- Closes the ring-shaped gap between a fixed drum and the column that turns in it, against dust and spray.
- Datum: the drum's axis and its flat top.
- Drum: 368 mm outside; its rim is flat from 320 mm diameter outward. It has five M5 threads on a 336 mm circle, the first at 0°.
- A fixed 12 mm post stands up from the rim, 168 mm from the axis at 187°.
- The column's round case, 262 mm across, turns inside the gap. The column is lowered in after this part is fitted.
- A bought brush ring must hang from this part. It is 266 mm inside and 312 mm outside, and needs about 12 mm of bonding width.
- The column's rim turns 4 mm above the drum's top, between 354 and 374 mm diameter.
- At one side a fixed block stands 189 mm from the axis, up to 14 mm below the drum's top.
- 100 a year.

The gap under the turning rim decides the thickness. Sheet steel of 1.52 mm leaves 2.5 mm of running room.

A ring with a round lip suits spinning, which needs only a simple former at 100 a year. The lip hangs 16 mm down outside the drum, so water drips off instead of reaching the joint. It has 1.5 mm of room round the drum and stays 2 mm clear of the block beside it. The bend has a 2 mm inside radius.

The opening is 288 mm across. The 262 mm case passes through it with 13 mm all round, and a 12 mm shelf remains for bonding the brush. But the brush, at 266 mm inside, stops 2 mm short of the case all round, so dust and spray still pass there. The brush's designer is therefore asked for bristles 3 mm longer, for 260 mm inside, so that they overlap the case by 1 mm all round and rub on it. They bend aside as the column is lowered in. The brush stays 312 mm outside, so the same shelf carries it. The holes are drilled after spinning: five of 5.5 mm for the screws and one of 13 mm for the post.

The part in build123d (millimetres):

```python
"""Base cover. Spun, with z = 0 on its inside and the lip standing on +z.

It is drawn upside down: z = 0 is the drum's top and +z points down, so the drum's angles run backwards here, and the post's 187 degrees is at -187.
"""

import math
from dataclasses import dataclass
from build123d import *

MASTERING = {"A1": -27, "A2": -90, "A3": 90}  # the angle of each axis, in degrees, at which its gauge stands over its notch
DRIVEN = 0.04  # a pin or sleeve that is driven in is this much over its bore
SLIP = 0.04
SLOT_DEPTH, SLOT_ROOM, SLOT_CORNER = 12, 1, 3.5  # the slot for a reducer's dowel: its depth, the room at each end and the corner radius
GAUGE_REACH = 11.5
GAUGE_GAP = 1.5
LEAD_IN = 0.5
PITCH = {3: 0.5, 4: 0.7, 5: 0.8, 6: 1, 6.35: 1.27, 8: 1.25, 10: 1.5, 12: 1.75, 18: 1.5, 20: 2.5}
CLEARANCE = {3: 3.4, 4: 4.5, 5: 5.5, 6: 6.6, 8: 9, 10: 11, 12: 13.5, 20: 22}
HEAD = {3: 5.5, 4: 7, 5: 8.5, 6: 10, 8: 13, 10: 16, 12: 18}
FOOT_FRONT = 187
FOOT_REAR = -243
FOOT_HALF = 185
FOOT_H = 27
FOOT_RELIEF, BOLT_SQUARE, BOLT_SEAT_Z = 5, 310, 23
DRUM_R = 184
DRUM_H = 278
DECK_Z, DECK_TOP = 166, 196
DRAIN_ANGLE, DRAIN_R, DRAIN_Z, OIL_WAY = 108, 56, 179, 8  # the oil of A1 leaves through the reducer's output and a rib of the deck
BOX_HALF = 114
BOX_TOP = 244
EYE_X, EYE_Y = -218, 148
COVER_T, COVER_LIP, COVER_HOLE_R = 1.52, 16, 144
DISC_R = 187
DOG_X = -216
A1_GAUGE_ANGLE = 160
POST_D = 12
POST_SHANK = 8
POST_DEPTH = 14
RECESS = 4  # depth of the pilots of the three main axes
X, Y, Z = Vector(1, 0, 0), Vector(0, 1, 0), Vector(0, 0, 1)
UNDER = (Align.CENTER, Align.CENTER, Align.MAX)


def facing(normal, x=0, y=0, z=0):
    """The plane through a point that looks along a normal; its x is the piece's x, or its y on a plane across x."""
    return Plane((x, y, z), Y if abs(normal.X) > 0.99 else X, normal)


def polar(radius, angle, centre=(0, 0)):
    return centre[0] + radius * math.cos(math.radians(angle)), centre[1] + radius * math.sin(math.radians(angle))


def circle_of(count, diameter, start=0):
    return tuple(polar(diameter / 2, start + 360 * k / count) for k in range(count))


def grid_of(width, height, centre=(0, 0)):
    return tuple((centre[0] + i * width / 2, centre[1] + j * height / 2) for i, j in ((1, 1), (-1, 1), (-1, -1), (1, -1)))


def radial(angle, radius, along, frame=Plane.XY):
    """A plane that looks outward from the frame's normal, with its x along that axis."""
    out = frame.x_dir * math.cos(math.radians(angle)) + frame.y_dir * math.sin(math.radians(angle))
    return Plane(frame.origin + out * radius + frame.z_dir * along, frame.z_dir, out)


def turn(points, plane=Plane.XY, curve=(), mode=Mode.ADD):
    """Revolves an outline of (radius, height) about the plane's normal; a smooth curve may close it."""
    with BuildSketch(Plane(plane.origin, plane.x_dir, -plane.y_dir)) as outline:
        with BuildLine():
            if curve:
                Spline(*curve)
                Polyline(curve[-1], *points, curve[0])
            else:
                Polyline(*points, close=True)
        make_face()
    revolve(outline.sketch, Axis(plane.origin, plane.z_dir), mode=mode)


@dataclass(frozen=True)
class Holes:
    """A pattern of holes that go into a plane. thread: its depth; sink: a counterbore's diameter and depth; cone: a 90 degree countersink's diameter."""
    plane: Plane
    points: tuple
    d: float
    depth: float
    thread: float = 0
    sink: tuple = ()
    reamed: bool = False
    fine: float = 0
    cone: float = 0

    @property
    def pitch(self):
        return self.fine or PITCH[self.d]

    @property
    def drill(self):
        return round(self.d - self.pitch + 0.01, 1) if self.thread else self.d

    def cut(self):
        for d, depth in ((self.drill, self.depth), (self.d, self.thread), self.sink or (0, 0)):
            if depth:
                with Locations(*self.places()):
                    Cylinder(d / 2, depth, align=UNDER, mode=Mode.SUBTRACT)
        if self.cone:
            with Locations(*self.places()):
                Cone(self.d / 2, self.cone / 2, (self.cone - self.d) / 2, align=UNDER, mode=Mode.SUBTRACT)

    def places(self, down=0):
        return [self.plane.location * Pos(x, y, -down) for x, y in self.points]

    def threads(self):
        return [{"male": False, "d": self.d, "pitch": self.pitch, "from": tuple(a.position), "to": tuple(b.position)}
                for a, b in zip(self.places(), self.places(self.thread))]


def tapped(plane, points, d, thread):
    """Blind tapped holes, drilled three pitches deeper than the thread."""
    return Holes(plane, points, d, thread + math.ceil(3 * PITCH[d]), thread)


def passing(plane, points, screw, depth, sunk=0):
    """Clearance holes for cap screws, counterbored if sunk."""
    return Holes(plane, points, CLEARANCE[screw], depth, sink=(HEAD[screw] + (0.5 if screw < 6 else 1), sunk) if sunk else ())


@dataclass(frozen=True)
class Seat:
    """A round recess in a plane. One that fits is bored and has a lead-in."""
    plane: Plane
    d: float
    depth: float
    fit: bool = False

    def cut(self):
        with Locations(self.plane):
            Cylinder(self.d / 2, self.depth, align=UNDER, mode=Mode.SUBTRACT)
            if self.fit:
                Cone(self.d / 2, self.d / 2 + LEAD_IN, LEAD_IN, align=UNDER, mode=Mode.SUBTRACT)


@dataclass(frozen=True)
class Pocket:
    """A milled pocket with round corners whose floor is the plane."""
    plane: Plane
    length: float
    width: float
    radius: float
    height: float

    def cut(self):
        with BuildSketch(self.plane) as floor:
            RectangleRounded(self.length, self.width, self.radius)
        extrude(floor.sketch, self.height, mode=Mode.SUBTRACT)


@dataclass(frozen=True)
class Turned:
    """A stepped round piece along z. Each step is (diameter, the z where it ends), or a cone (diameter, z, end diameter)."""
    start: float
    outside: tuple
    inside: tuple = ()
    edge: float = 0.3

    @property
    def end(self):
        return self.outside[-1][1]

    def side(self, steps, out):
        """The outline of the outside (out = 1) or the bore (out = -1), with every proud corner chamfered."""
        radii = [(s[0] / 2, s[-1] / 2 if len(s) > 2 else s[0] / 2) for s in steps]
        ends, points = [self.start, *(s[1] for s in steps)], []
        for k, (r0, r1) in enumerate(radii):
            for r, z, way, other in ((r0, ends[k], 1, radii[k - 1][1] if k else None), (r1, ends[k + 1], -1, radii[k + 1][0] if k + 1 < len(radii) else None)):
                proud = r > 0 and r0 == r1 and (other is None or out * (r - other) > 2 * self.edge)
                corner = [(r - out * self.edge, z), (r, z + way * self.edge)][::way] if proud else [(r, z)]
                points += [p for p in corner if p not in points[-1:]]
        return points

    def revolve(self, plane=Plane.XY):
        turn(self.side(self.outside, 1) + self.side(self.inside or ((0, self.end),), -1)[::-1], plane)


@dataclass(frozen=True, eq=False)
class Reducer:
    """z = 0 is the face of the case's flange that bears on the housing; the output looks along +z."""
    name: str
    ratio: float
    kg: float
    flange: tuple  # diameter, thickness
    body: tuple  # pilot diameter, length behind the flange, z of its front
    hub: tuple  # the output's diameter, z of its face, diameter of that face
    seal: tuple  # outside diameter, width
    case_screws: tuple  # count, circle, size, depth of the counterbore
    hub_screws: tuple  # count, circle, size, depth of the thread
    shaft: Turned
    dowel: float = 0

    @property
    def case_points(self):
        return circle_of(*self.case_screws[:2], 180 / self.case_screws[0])

    @property
    def hub_points(self):
        return circle_of(*self.hub_screws[:2], 180 / self.hub_screws[0])

    @property
    def dowel_point(self):
        return ((self.hub_screws[1] / 2, 0),)

    def dowel_slot(self, floor):
        """The radial slot in a pilot's floor that takes the output's dowel: the pilot alone centres the link, and the dowel only clocks it."""
        bottom = Plane(floor.location * Pos(*self.dowel_point[0], -SLOT_DEPTH))
        return Pocket(bottom, self.dowel + 2 * SLOT_ROOM, self.dowel + SLIP, SLOT_CORNER, SLOT_DEPTH)

    @property
    def case_holes(self):
        return passing(Plane.XY.offset(self.flange[1]), self.case_points, self.case_screws[2], self.flange[1], self.case_screws[3])

    @property
    def hub_holes(self):
        return Holes(Plane.XY.offset(self.hub[1]), self.hub_points, self.hub_screws[2], self.hub_screws[3], self.hub_screws[3])


MAIN_REDUCER = Reducer("hollow cycloidal reducer, 238 mm flange, 36.75:1, 1176 N m", 36.75, 19.5, (238, 18), (198, 44, 30), (170, 40, 170), (190, 10),
                       (12, 218, 10, 0), (10, 136, 12, 24), Turned(-61, ((68 + DRIVEN, -47), (72, 10)), ((60, 10),), LEAD_IN), 10)
BOX_FACE = facing(-X, FOOT_REAR, 0, (FOOT_H + BOX_TOP) / 2)
PLATE_SIZE = (2 * BOX_HALF - 4, BOX_TOP - FOOT_H - 4)
PLATE_POINTS = grid_of(2 * BOX_HALF - 18, 124) + grid_of(100, PLATE_SIZE[1] - 14)
GUIDE_POINTS = tuple(point for span in (72, 160, 192) for point in grid_of(40, span))
BRACKET_POINTS = ((-9, -40), (9, -40))
BASE_BRACKET = Plane((0, 90, DECK_Z), X, -Z)
DRAIN_FACE, DRAIN_RING = radial(DRAIN_ANGLE, DRUM_R - 1, DRAIN_Z), 13
POST_ANGLE, POST_R = A1_GAUGE_ANGLE - MASTERING["A1"], DISC_R - GAUGE_REACH - GAUGE_GAP - POST_D / 2
BASE_CUTS = {
    "side relief": Pocket(facing(-Z, -20, 0, FOOT_RELIEF), 200, 2 * FOOT_HALF + 24, 10, FOOT_RELIEF),
    "end relief": Pocket(facing(-Z, (FOOT_FRONT + FOOT_REAR) / 2, 0, FOOT_RELIEF), FOOT_FRONT - FOOT_REAR + 24, 196, 10, FOOT_RELIEF),
    "reducer pilot": Seat(facing(Z, z=DECK_TOP), MAIN_REDUCER.hub[0] + SLIP, RECESS, True),
    "reducer screws": passing(facing(-Z, z=DECK_Z), MAIN_REDUCER.hub_points, 12, DECK_TOP - DECK_Z),
    "dowel slot": MAIN_REDUCER.dowel_slot(facing(Z, z=DECK_TOP - RECESS)),
    "drain holes": Holes(facing(Z, z=DECK_TOP - 6), circle_of(4, 250, 45), 6.8, DECK_TOP - 6 - DECK_Z),
    "oil way": Holes(facing(Z, z=DECK_TOP - RECESS), (polar(DRAIN_R, DRAIN_ANGLE),), OIL_WAY, DECK_TOP - RECESS - DRAIN_Z, sink=(DRAIN_RING, 1.6)),
    "oil drain": Holes(DRAIN_FACE.offset(2), ((0, 0),), 18, DRUM_R + 1.5 - DRAIN_R + OIL_WAY / 2, 17, (32, 2)),
    "gauge post": Holes(facing(Z, z=DRUM_H), (polar(POST_R, POST_ANGLE),), POST_SHANK, POST_DEPTH + 2, reamed=True),
    "floor bolts": Holes(facing(Z, z=FOOT_H), grid_of(BOLT_SQUARE, BOLT_SQUARE), CLEARANCE[20], FOOT_H, sink=(40, FOOT_H - BOLT_SEAT_Z)),
    "eye bolts": Holes(facing(Z, z=FOOT_H), ((EYE_X, -EYE_Y), (EYE_X, EYE_Y)), 12, FOOT_H, FOOT_H, (32, FOOT_H - BOLT_SEAT_Z)),
    "cover screws": tapped(facing(Z, z=DRUM_H), circle_of(5, 336), 5, 11),
    "guide screws": tapped(facing(Z, DOG_X, 0, BOX_TOP), GUIDE_POINTS, 6, 13),
    "plate screws": tapped(BOX_FACE, PLATE_POINTS, 5, 12),
    "bracket screws": tapped(BASE_BRACKET, BRACKET_POINTS, 5, 12),
    "earth screws": tapped(facing(-Z, z=DECK_Z), tuple(polar(128, a) for a in (130, 150, 215)), 5, 12),
}
COVER_R, COVER_BEND = DRUM_R + 1.5, 2
BASE_COVER_HOLES = {"screws": passing(facing(-Z, z=-COVER_T), BASE_CUTS["cover screws"].points, 5, COVER_T),
                    "gauge post": Holes(facing(-Z, z=-COVER_T), BASE_CUTS["gauge post"].points, POST_D + 1, COVER_T)}


def way(frame, x=0, y=0, z=1):
    return [round(v, 7) for v in ((frame * Pos(x, y, z)).position - frame.position).normalized()]


with BuildPart() as part:
    with BuildSketch(Plane.XZ) as wall:
        Polygon((COVER_HOLE_R, 0), (COVER_HOLE_R, -COVER_T), (COVER_R + COVER_T, -COVER_T), (COVER_R + COVER_T, COVER_LIP), (COVER_R, COVER_LIP), (COVER_R, 0), align=None)
        for corner, radius in (((COVER_R + COVER_T, -COVER_T), COVER_BEND + COVER_T), ((COVER_R, 0), COVER_BEND)):
            fillet(wall.vertices().sort_by_distance(corner)[0], radius)
    revolve(axis=Axis.Z)
    for holes in BASE_COVER_HOLES.values():
        holes.cut()

result = part.part
```
